The handle of a drive tray needs an axle. It passes down through two zinc cheeks with 2.0 mm holes, reamed in line; each cheek is about 1.6 mm thick, and their outer faces are 13.0 mm apart. Between them sits the handle's hub, 9.5 mm high, with a 2.0 mm bore that loses a few hundredths to plating.

The hub must turn freely while the axle itself stays still in the cheeks. It is fitted from above, in one stroke of a hand press, and cannot be reached from below. If the tray jams, the hub pushes sideways with about 235 N. Nothing may stand out below the lower cheek; above the upper one there is 1 mm. The handle is also earthed through this joint, in dry indoor air. Quantity: 200,000 a year.

A plain dowel could be pressed too deep, so I use a headed pin: the head, 3.0 mm wide and 0.6 mm high, sets the depth. It is cold headed from 304 stainless steel, which stays bright and conducts without plating.

The shank is 1.93 mm, which leaves the plated bore room to turn. Two sections carry the side load, so the shear is 235 / (2 × 2.93) = 40 MPa, low for this steel.

Only the upper cheek grips. A rolled knurl, 2.09 mm over its crests and 1.4 mm long, sits directly under the head and bites into the 2.0 mm hole; it ends inside the cheek and never touches the hub. The shank is 12.7 mm long. A 13 mm shank would bring its tip level with the lower cheek's outer face to within 0.05 mm. That leaves nothing for the tolerances of pin and cheeks, and some pins would stand out below. At 12.7 mm the tip stays about 0.3 mm inside that face, and the shank still reaches about 1.3 mm into the lower cheek. A chamfered tip finds the three bores in turn.

The part in FreeCAD (millimetres):

```python
"""Pivot pin."""

import FreeCAD as App
import Part
from FreeCAD import Vector

PIVOT_PIN = (1.93, 12.7), (2.09, 1.4), (3, 0.6)  # the shank leaves room for the plating in the lever's bore, and ends inside the lower cheek


def pin_profile(shank, knurl, head):
    """A headed pin's half section as (r, z), with z = 0 under the head."""
    (r, length), (knurl_r, knurl_l), (head_r, head_h) = [(d / 2, along_z) for d, along_z in (shank, knurl, head)]
    return [(0, -length), (r - 0.2, -length), (r, 0.35 - length), (r, -knurl_l - 0.15), (knurl_r, -knurl_l),
            (knurl_r, 0), (head_r, 0), (head_r, head_h - 0.3), (head_r - 0.4, head_h), (0, head_h)]


sizes = PIVOT_PIN

points = [Vector(r, 0, z) for r, z in pin_profile(*sizes)]
section = Part.Face(Part.makePolygon(points + points[:1]))
result = section.revolve(Vector(0, 0, 0), Vector(0, 0, 1), 360)

Part.show(result)
```
